Each front climbing arm of a tracked robot has an outer plate that carries torque from its hub to a tip axle 76.4 mm away, up to 21 N m when the drive's clutch slips. The hub offers a 23.96 mm spigot, 3.5 mm long, and four M3 threads on a 17.5 mm radius, at 45° to the arm. The tip axle stands on a 24 mm flange with a 7.47 mm spigot, set 1 mm off the axle's centre, which must be able to turn for belt tension before it is clamped. Besides the belt's wheel, the axle carries a rubber roller, 29 to 85 mm inboard of the plate's middle. The arm at the roller's inner end swings freely about the hub's axis, so the outer plate takes the twist. Two M4-tapped spacers meet the plate 57 mm along the arm and 14 mm to each side. A long key must pass at four points 23.5 mm from the hub's axis, along and across the arm. A cover lies flat on the outside. The rubber belt's ribs run at 49.7 mm round the hub and 19.5 mm round the tip. Quantity: 200 a year.

At 21 N m the tip pushes with 275 N and each hub screw carries 300 N, both modest in the plane of a plate. The roller also twists the plate: 275 N at its far end, 85 mm inboard, makes 23 N m. Across the spacer holes 40 mm of width is left, and at 4 mm thick the shear there is 3 × 23,400 / (40 × 4²) = 110 MPa. 6061-T6 yields in shear at about 140 MPa, so 4 mm holds, but the plate must not be thinner. Laser-cut 6061-T6, painted black, is enough. I take 4 mm so that the hub's 3.5 mm spigot ends below the face that the cover lies on, and the tip spigot has length to bear on.

The outline is a teardrop with radii of 45 and 15 mm. That keeps the edge at least 3 mm under the belt's ribs, so the rubber meets an obstacle first.

Two holes decide where the arm's parts stand: the 24 mm pilot for the hub and the 7.5 mm seat for the spigot. Both are reamed after cutting, and plugged while the plate is painted, since a coat of 0.05 mm would close them on their spigots. The spigot has 0.03 mm of play, so it can be turned and then clamped. Spacer holes are 4.5 mm, and four 6 mm holes let the key through.

The model, in CadQuery:

```python
"""Front arm plate."""

import math
import cadquery as cq

CLEAR = {2: 2.4, 3: 3.4, 4: 4.5}
SINK = {3: 6.8, 4: 9.0}  # for ISO 10642 heads
PAIR = (-1, 1)


def polar(r, angle, centre=(0, 0)):
    return centre[0] + r * math.cos(math.radians(angle)), centre[1] + r * math.sin(math.radians(angle))


def circle_of(r, count, first=0):
    return [polar(r, first + 360 * k / count) for k in range(count)]


def pitch_radius(teeth, pitch):
    return teeth * pitch / (2 * math.pi)


def centres(belt_teeth, large, small, pitch):
    """Distance between two pulleys that a belt of so many teeth fits."""
    r1, r2 = pitch_radius(large, pitch), pitch_radius(small, pitch)
    c = belt_teeth * pitch / 4
    for _ in range(30):
        a = math.asin((r1 - r2) / c)
        c = (belt_teeth * pitch - math.pi * (r1 + r2) - 2 * a * (r1 - r2)) / (2 * math.cos(a))
    return c


T10_PITCH = 10
WHEEL_TEETH, TIP_TEETH = 29, 10
FRONT_BELT_TEETH = 36
FRONT_ARM = centres(FRONT_BELT_TEETH, WHEEL_TEETH, TIP_TEETH, T10_PITCH)  # 76
HOUSING_SCREW_R = 23.5
ACCESS_D = 6
ARM_HUB_SCREWS = circle_of(17.5, 4, 45)
OUTER_T = 4
ARM_R = 45
ARM_TIP_R = 15
ARM_PILOT = 24
FRONT_SPACERS = [(57, s * 14) for s in PAIR]
SPIGOT_HOLE = 7.5


def teardrop(a, ra, b, rb):
    """The outline of a belt drawn round two circles."""
    heading = math.degrees(math.atan2(b[1] - a[1], b[0] - a[0]))
    spread = math.degrees(math.acos((ra - rb) / math.dist(a, b)))
    a1, a2, b1, b2 = (polar(r, heading + s * spread, c) for c, r in ((a, ra), (b, rb)) for s in (1, -1))
    return (
        cq.Workplane("XY")
        .moveTo(*a1)
        .threePointArc(polar(ra, heading + 180, a), a2)
        .lineTo(*b2)
        .threePointArc(polar(rb, heading, b), b1)
        .close()
    )


def arm_plate(length, spacers):
    """An outer plate with the pilot for the hub, the hub's screws, the seat of the tip axle's spigot,
    and the holes for the spacers' screws and for the long key."""
    return (
        teardrop((0, 0), ARM_R, (length, 0), ARM_TIP_R)
        .extrude(OUTER_T)
        .faces(">Z")
        .workplane(origin=(0, 0, OUTER_T))
        .pushPoints([(0, 0)])
        .hole(ARM_PILOT)
        .pushPoints(spacers)
        .hole(CLEAR[4])
        .pushPoints(circle_of(HOUSING_SCREW_R, 4))
        .hole(ACCESS_D)
        .pushPoints(ARM_HUB_SCREWS)
        .cskHole(CLEAR[3], SINK[3], 90)
        .pushPoints([(length, 0)])
        .hole(SPIGOT_HOLE)
    )


result = arm_plate(FRONT_ARM, FRONT_SPACERS)
```
